This is the fixed part of an outrunner motor that lifts a spraying drone, pulling upward with 230 N and reacting up to 11 N m. Heights run from its mounting face, which sits on a deck 4.5 mm thick with a 29 mm centring hole, M4 screws at ±16, ±16 that enter by 9 mm, and an 18 × 8 mm slot for phase leads 22.5 mm off the axis; it holds a stator of 30 mm bore and 76 mm diameter from 21 to 47 mm, and two 12 × 24 × 6 bearings at 4 to 10 mm and 42 to 48 mm, whose inner rings a sleeve of 32 ±0.15 mm keeps apart. An 88 mm rotating bell begins at 18 mm, the windings need cooling air, dust and spray are always about, and 1,600 are made a year.

All that matters here is round and must run true, so the base is turned from 6061-T6 in two chuckings, then milled, drilled, tapped and anodised.

A 58 mm foot widens in a cone to an 88 mm rim, which ends 1 mm below the bell and shields its mouth. Above it stands a 30 mm tube for the stator, bonded on: 11 N m over 26 mm of height is only 0.3 MPa of shear.

The lower bearing seats against a shoulder at 10 mm, which takes the upward pull. The upper seat is 6.3 mm deep for a 6 mm bearing. If both rings sat on shoulders, the sleeve's tolerance would load the balls; with 0.3 mm of room, the upper ring is bonded wherever the sleeve puts it.

Six curved vents let air up into the windings, and the lead slot continues through the floor. The M4 threads are 11 mm deep, and a 2.5 mm spigot centres the base.

The part in CadQuery (millimetres):

```python
"""Motor base. Its mounting face lies at z = 22, so heights from that face are z - 22."""

from math import cos, radians, sin
import cadquery as cq

PITCH = {2: 0.4, 3: 0.5, 4: 0.7, 5: 0.8, 6: 1, 8: 1, 10: 1}  # M8 and M10 are fine threads
LEAD_IN = 0.5
MOUNT_TOP = 22
PHASE_X = -22.5
PHASE_SLOT = (18, 8)
MOTOR_SCREW_XY = 16
MOTOR_THREAD = 11
MOTOR_D, BASE_FOOT, BASE_RIM = 88, (58, 26), (36, 39)
BASE_PILOT, BASE_TUBE_D, BASE_SEAT, BASE_TOP = (29, 19.5), 30, (34, 43), 70
BEARING_OD = 24
BEARING_W = 6
BEARING_Z = (26, 64)
BASE_WAY_D, PILOT_PLAY, GLUE_PLAY, BEARING_SEAT = 21, 0.05, 0.05, BEARING_OD + 0.02
BEARING_ROOM = 0.3  # under the upper outer ring, which is bonded where the sleeve puts it; the lower one takes the thrust on its shoulder
UPPER_SEAT_Z = BEARING_Z[1] - BEARING_ROOM
VENTS = 6
BASE_VENT = (35.5, 7, 36)


def level(z):
    return cq.Workplane("XY", origin=(0, 0, z))


def tapped(body, plane, d, depth):
    """Blind threads for the motor screws, drilled three pitches deeper."""
    places = plane.rarray(2 * MOTOR_SCREW_XY, 2 * MOTOR_SCREW_XY, 2, 2)
    thread = places.circle(d / 2).extrude(depth)
    drill = places.circle((d - PITCH[d]) / 2).extrude(depth + 3 * PITCH[d])
    return body.cut(thread).cut(drill)


def kidney(plane, radius, width, sweep):
    """A curved vent slot across the x axis."""
    a, r = radians(sweep / 2), width / 2
    inner, outer = radius - r, radius + r
    tip = (radius * cos(a) - r * sin(a), radius * sin(a) + r * cos(a))
    return (
        plane.moveTo(inner * cos(a), -inner * sin(a))
        .threePointArc((inner, 0), (inner * cos(a), inner * sin(a)))
        .threePointArc(tip, (outer * cos(a), outer * sin(a)))
        .threePointArc((outer, 0), (outer * cos(a), -outer * sin(a)))
        .threePointArc((tip[0], -tip[1]), (inner * cos(a), -inner * sin(a)))
        .close()
    )


def base_section():
    """Outside, from the pilot up to the tube that carries the stator."""
    pilot, tube, rim = (BASE_PILOT[0] - PILOT_PLAY) / 2, (BASE_TUBE_D - GLUE_PLAY) / 2, MOTOR_D / 2
    return [(pilot - LEAD_IN, BASE_PILOT[1]), (pilot, BASE_PILOT[1] + LEAD_IN), (pilot, MOUNT_TOP), (BASE_FOOT[0] / 2, MOUNT_TOP), (BASE_FOOT[0] / 2, BASE_FOOT[1]), (rim, BASE_RIM[0]),
            (rim, BASE_RIM[1]), (BASE_SEAT[0] / 2, BASE_RIM[1]), (BASE_SEAT[0] / 2, BASE_SEAT[1]), (tube, BASE_SEAT[1]), (tube, BASE_TOP - LEAD_IN), (tube - LEAD_IN, BASE_TOP)]


def bore_section():
    """Inside, from the upper bearing seat down to the lower one."""
    seat, way, shoulder = BEARING_SEAT / 2, BASE_WAY_D / 2, BEARING_Z[0] + BEARING_W
    return [(seat + LEAD_IN, BASE_TOP), (seat, BASE_TOP - LEAD_IN), (seat, UPPER_SEAT_Z), (way, UPPER_SEAT_Z),
            (way, shoulder), (seat, shoulder), (seat, BASE_PILOT[1] + LEAD_IN), (seat + LEAD_IN, BASE_PILOT[1])]


base = (
    cq.Workplane("XZ")
    .polyline([*base_section(), *bore_section()])
    .close()
    .revolve(360, (0, 0, 0), (0, 1, 0))
)

phase_slot = level(BASE_RIM[1]).center(PHASE_X, 0).slot2D(*PHASE_SLOT, 90).extrude(MOUNT_TOP - BASE_RIM[1])
base = base.cut(phase_slot)

vent = kidney(level(BASE_RIM[1]), *BASE_VENT).extrude(MOUNT_TOP - BASE_RIM[1])
for k in range(VENTS):
    base = base.cut(vent.rotate((0, 0, 0), (0, 0, 1), (k + 0.5) * 360 / VENTS))

base = tapped(base, level(MOUNT_TOP), 4, MOTOR_THREAD)

result = base
```
